Two parallel levers carry the head that pushes a car's brake pedal. This is the front one, which only guides; the rear one is driven.

Datum: the lower pivot.

- The lower pivot is an 8 mm pin between walls 44.4 mm apart.
- The upper pivot, 95 mm away, is an 8 mm pin through the head. The head is 30 mm wide over its bearing flanges.
- The lever swings from 25° behind vertical to 52° ahead of it; the head stays level.
- At the rear end of the swing, the head's nose reaches 28 mm below the upper pin, from 22 to 40 mm ahead of it.
- Load: up to 1.7 kN along the lever, and half of a 21 N m twist about its length.
- On one side, nothing may project beyond the lever at the top.
- 30 a year, dry and indoors.

The head has to fit inside the lever, so the top is a fork with 30.4 mm between cheeks 5.8 mm thick. The fork is 40 mm deep: with the lever leaning back, its floor then clears the head's nose by about 5 mm, and by 3 mm at its rounded corners.

Twist governs. Half of 21 N m puts about 290 N on each cheek, and over 40 mm that bends a 5.8 by 17 mm section to 41 MPa at the fork's floor. At the foot of the window below it, 81 mm from the pin, it is 84 MPa at most, as the bar between takes a part. Milled 7075-T6 carries this with little moving mass. A window below the fork removes more metal and leaves a 7 mm bar to tie the cheeks.

The foot is a barrel 42 mm wide, bored 10 H7 for a flanged polymer bush at each end. The wide spacing of the bushes resists the twist. The upper pin's head sinks 2 mm into one cheek, so nothing projects there.

The part in build123d (millimetres):

```python
"""Brake front lever, laid down: from the lower pivot at the origin, X runs up the lever, and the pins lie along Z."""

import math
from build123d import *

LEAD_IN = 0.4
END_PLAY = 0.2
PIN_D, PIN_HEAD_D, PIN_HEAD_H = 8, 12, 2
STUD_HEAD_D = 13
BUSH_OD = 10
BUSH_FLANGE_T = 1
AXLE_D = 10
GAP = BUSH_FLANGE_T + END_PLAY  # between two links on one pivot
LINK_T = 8
ARM_X, ARM_PITCH = 150, 120
HEAD_HALF = 14
LEVER_HALF = 21
HANGER_T = 12
TAIL_L = 24
TAIL_REST = -90
BIG_EYE_R = 8.5
LEVER_REST = 65
LEVER_R = 8.5
FORK_DEPTH = 40
LEVER_L = {"clutch": 105, "brake": 95, "accelerator": 75}
PZ = (0, 0, 1)
FRONT = Plane.XZ  # sketches in (x, z), extruded toward -y
CUT = Mode.SUBTRACT


def polar(length, angle, start=(0, 0)):
    return (start[0] + length * math.cos(math.radians(angle)), start[1] + length * math.sin(math.radians(angle)))


def heading(a, b):
    return math.degrees(math.atan2(b[1] - a[1], b[0] - a[0]))


TAIL_IN = LINK_T / 2 + GAP
ARM_AT = {"clutch": (ARM_X, 1), "brake": (ARM_X - ARM_PITCH, -1), "accelerator": (ARM_X - 2 * ARM_PITCH, 1)}  # each arm's x across the car, and the side on which its rear lever has a tail


def face_of(arcs):
    """The face inside a ring of arcs (start, middle, end), each joined to the next by a straight."""
    edges = []
    for (start, middle, end), following in zip(arcs, arcs[1:] + arcs[:1]):
        if math.dist(start, end) > 1e-6:
            edges.append(Edge.make_three_point_arc(start, middle, end))
        if math.dist(end, following[0]) > 1e-6:
            edges.append(Edge.make_line(end, following[0]))
    face = Face(Wire(edges))
    return face if face.normal_at().Z > 0 else -face


def outline(*corners):
    """A polygon through (x, y, radius); the radius rounds that corner, and may be left off."""
    arcs = []
    for before, corner, after in zip(corners[-1:] + corners[:-1], corners, corners[1:] + corners[:1]):
        at, radius = corner[:2], sum(corner[2:])
        back, on = heading(at, before), heading(at, after)
        half = ((on - back + 180) % 360 - 180) / 2
        reach, bulge = radius / math.tan(math.radians(abs(half))), radius / math.sin(math.radians(abs(half))) - radius
        arcs.append((polar(reach, back, at), polar(bulge, back + half, at), polar(reach, on, at)))
    return face_of(arcs)


def belt(*circles):
    """What a belt encloses that runs anticlockwise round circles (x, y, radius); one of negative radius presses it inward."""
    normals = [heading(a, b) - math.degrees(math.acos((a[2] - b[2]) / math.dist(a[:2], b[:2]))) for a, b in zip(circles, circles[1:] + circles[:1])]
    arcs = []
    for (x, y, radius), arrive, leave in zip(circles, normals[-1:] + normals[:-1], normals):
        wrap = (leave - arrive) % 360 if radius > 0 else -((arrive - leave) % 360)
        arcs.append(tuple(polar(radius, arrive + wrap * part, (x, y)) for part in (0, 0.5, 1)))
    return face_of(arcs)


def oblong(x0, y0, x1, y1, radius=0):
    return outline((x0, y0, radius), (x1, y0, radius), (x1, y1, radius), (x0, y1, radius))


def turning(*points):
    """The half section (radius, z) of a round piece, to be revolved about Z."""
    return FRONT * outline(*points)


def cutter(points, way, *section):
    """Takes a round tool of this half section (radius, depth) out of the part at each point; way points out of the face."""
    tool = Solid.revolve(turning((0, 0), *((r, -depth) for r, depth in section), *([(0, -section[-1][1])] if section[-1][0] else [])), 360, Axis.Z)
    add([Plane(point, z_dir=way).location * tool for point in points], mode=CUT)


def drill(points, way, d, depth):
    cutter(points, way, (d / 2, 0), (d / 2, depth))


def ream(points, way, d, depth, through=True):
    """An H7 seat with a lead-in at each open end."""
    far = [(d / 2, depth - LEAD_IN), (d / 2 + LEAD_IN, depth)] if through else [(d / 2, depth)]
    cutter(points, way, (d / 2 + LEAD_IN, 0), (d / 2, LEAD_IN), *far)


arm = "brake"
tail = False

inside, length, hand = HEAD_HALF + GAP, LEVER_L[arm], ARM_AT[arm][1]
with BuildPart() as part:
    extrude(belt((0, 0, LEVER_R), (length, 0, LEVER_R)), LEVER_HALF, both=True)
    if tail:
        eye = polar(TAIL_L, TAIL_REST - LEVER_REST)
        extrude(Plane.XY.offset(hand * TAIL_IN) * belt((*eye, BIG_EYE_R), (*polar(15.5, -101), -7), (2, 0, LEVER_R), (0, 0, LEVER_R)), hand * (LEVER_HALF - TAIL_IN))
        drill([(*eye, hand * LEVER_HALF)], (0, 0, hand), STUD_HEAD_D + 0.5, LEVER_HALF - TAIL_IN - HANGER_T)
        ream([(*eye, hand * (TAIL_IN + HANGER_T))], (0, 0, hand), AXLE_D, HANGER_T)
    extrude(FRONT * oblong(length - FORK_DEPTH, -inside, length + 20, inside, 6), LEVER_R, both=True, mode=CUT)
    extrude(FRONT * oblong(14, -inside, length - FORK_DEPTH - 7, inside, 6), LEVER_R, both=True, mode=CUT)
    ream([(0, 0, LEVER_HALF)], PZ, BUSH_OD, 2 * LEVER_HALF)
    drill([(length, 0, LEVER_HALF)], PZ, PIN_HEAD_D + 0.5, PIN_HEAD_H)
    ream([(length, 0, LEVER_HALF - PIN_HEAD_H)], PZ, PIN_D, 2 * LEVER_HALF - PIN_HEAD_H)

result = part.part
```
